One end of a desk organizer's tray is covered by a deck that presents business cards and holds two pens upright. Depths are from the front wall's inner face.

- The bay is 100.5 mm wide and the deck may reach 48 mm back. Its top is flush with the walls, and its front edge is glued to the front wall.
- The wall on each side is 3 mm thick and has a recess in its top edge, 3 mm deep and 22.2 mm wide, centred at 24 mm.
- Cards of 90 x 50 mm, ten or so, drop into a well 8 mm wide, centred at 34.5 mm. The well's two walls, each 3 mm thick, support the deck from below.
- Each pen stands in a socket with an 11.8 mm shank and an 18 mm flange that lies on top. The pens are 12 mm thick.
- Somebody may lean on it with 100 N, anywhere.
- 3,000 a year, in a visible place.

The deck is 3 mm MDF with a walnut face, laser-cut, so every feature is a through cut. It measures 100.5 x 48 mm, with a 22 mm wide tab at each end that fills the 3 mm recess and finishes flush.

The card slot is 92 x 7 mm with round ends. A 90 mm card still finds 4.9 mm of width at its corners, enough for ten. The slot's long edges overhang the well's walls by only 0.5 mm, so they are well supported.

The sockets go in front, in 12.1 mm holes 23.5 mm apart, which leaves 5.5 mm between flanges. This is the weakest strip: it spans 27.5 mm, and 100 N at mid-span gives 688 Nmm. Over a 50 mm palm less two holes that is 18 MPa, against about 23 MPa for thin MDF.

The part in CadQuery (millimetres):

```python
"""Deck. y = 0 is the front wall's outer face, 3 mm ahead of its inner face; x = 0 is the middle of the left wall's thickness."""

import cadquery as cq

MDF = 3
TRAY_W = 210
STEP = 51
TAB = 22
SLOT_L, SLOT_W, SLOT_Y = 92, 7, 37.5  # takes 90 x 50 business cards
SOCKETS_X, SOCKET_Y = (63.5, 87), 18
DECK_HOLE = 12.1
SIDE_X = (TRAY_W - MDF) / 2
BAY_X, BAY_W = SIDE_X / 2, SIDE_X - MDF
DECK_D = STEP - MDF

deck = cq.Workplane("XY").moveTo(BAY_X, MDF + DECK_D / 2).rect(BAY_W, DECK_D).extrude(MDF)
tabs = cq.Workplane("XY").moveTo(BAY_X, MDF + DECK_D / 2).rect(BAY_W + 2 * MDF, TAB).extrude(MDF)
slot = cq.Workplane("XY").moveTo(BAY_X, SLOT_Y).slot2D(SLOT_L, SLOT_W).extrude(MDF)
sockets = (
    cq.Workplane("XY")
    .pushPoints([(x, SOCKET_Y) for x in SOCKETS_X])
    .circle(DECK_HOLE / 2)
    .extrude(MDF)
)

result = deck.union(tabs).cut(slot).cut(sockets)
```
